Last nozzle of a three-stage air ejector: it catches the jet of the nozzle before it, draws in air from a chamber around it, and slows the mixture toward the exhaust.

Datum: its upstream end face, distances downstream.
- The nozzle before it butts on that face. Its spigot, 8.54 mm h7 and 4.5 mm long, is pressed in with up to 2 kN. Its nose, 7 mm in diameter, reaches 10.5 mm in and ends in a 4.8 mm opening.
- Suction chamber: 1.5 to 14.5 mm.
- Housing bore: 12 mm reamed from 17 to 31.5 mm, then 11.8 mm drilled, to a stop at 44 mm with a 9 mm outlet.
- No leak from exhaust back to chamber.
- Supply air pushes the whole chain onto the stop with about 100 N.

Needed: 1,200 a year.

All of its working surfaces share one axis, so it is turned from 6061-T6 bar and then cross-drilled.

An 8.5 mm H7 socket, 14 mm deep, takes the spigot and lines up the jet. That leaves 3.5 mm between the nozzle's tip and the socket's floor. Four 5 mm windows open there to the chamber, in a waist turned down to 11 mm. The posts between them total about 12 mm², so pressing at 2 kN loads them to 167 MPa, below the alloy's yield.

A 60 degree mouth leads into a 6.5 mm bore. Over the last 16 mm it opens to 8.5 mm, about 7 degrees included, to slow the air and stay under the 9 mm outlet.

The 11.8 mm collar carries an O-ring groove centred at 25 mm, inside the reamed length. Beyond 28 mm the nose is 10.7 mm, clear of the drilled bore. Its 10.3 mm tip rests on the stop: 20 mm², so 5 MPa.

The model, in CadQuery:

```python
"""Diffuser."""

import math
import cadquery as cq

EDGE = 0.3  # broken edges
SQUEEZED = 1.2
GROOVE_W = 2
BORE_D = 12
COLLAR_PLAY, SOCKET_D, WINDOW_D, WAIST_D = 0.2, 8.5, 5, 11
WINDOW_BACK, WAIST_L, BELL = 3.2, 6, 0.8  # windows before the socket's floor, the waist round them, the 60 degree mouth
GROOVE_BACK = 3
DIFFUSER = dict(seat=BORE_D, socket=14, collar=28, nose=16, nose_d=10.7, tip_d=10.3, bore=6.5, exit=8.5, flare=16)
TIP_L = 2


def nozzle_outside(n):
    """From the upstream end to the tip, without groove and waist."""
    r, shoulder, end = (n["seat"] - COLLAR_PLAY) / 2, n["collar"], n["collar"] + n["nose"]
    collar = [(r - EDGE, 0), (r, EDGE), (r, shoulder - EDGE), (r - EDGE, shoulder)]
    return collar + [(n["nose_d"] / 2, shoulder), (n["nose_d"] / 2, end - TIP_L), (n["tip_d"] / 2, end)]


def ring_cut(d, middle, width):
    """The ring to cut away round a diameter, about a height."""
    return cq.Workplane("XY", origin=(0, 0, middle - width / 2)).circle(BORE_D).circle(d / 2).extrude(width)


n = DIFFUSER

end, socket = n["collar"] + n["nose"], n["socket"]
inside = [(n["exit"] / 2, end), (n["bore"] / 2, end - n["flare"]), (n["bore"] / 2, socket + BELL * math.sqrt(3)), (n["bore"] / 2 + BELL, socket),
          (SOCKET_D / 2, socket), (SOCKET_D / 2, EDGE), (SOCKET_D / 2 + EDGE, 0)]

part = (
    cq.Workplane("XZ")
    .polyline(nozzle_outside(n) + inside)
    .close()
    .revolve(360, (0, 0, 0), (0, 1, 0))
    .cut(ring_cut(n["seat"] - 2 * SQUEEZED, n["collar"] - GROOVE_BACK, GROOVE_W))
    .cut(ring_cut(WAIST_D, socket - WINDOW_BACK, WAIST_L))
)
for plane in ("XZ", "YZ"):
    window = cq.Workplane(plane, origin=(0, 0, socket - WINDOW_BACK)).circle(WINDOW_D / 2).extrude(BORE_D, both=True)
    part = part.cut(window)

result = part
```
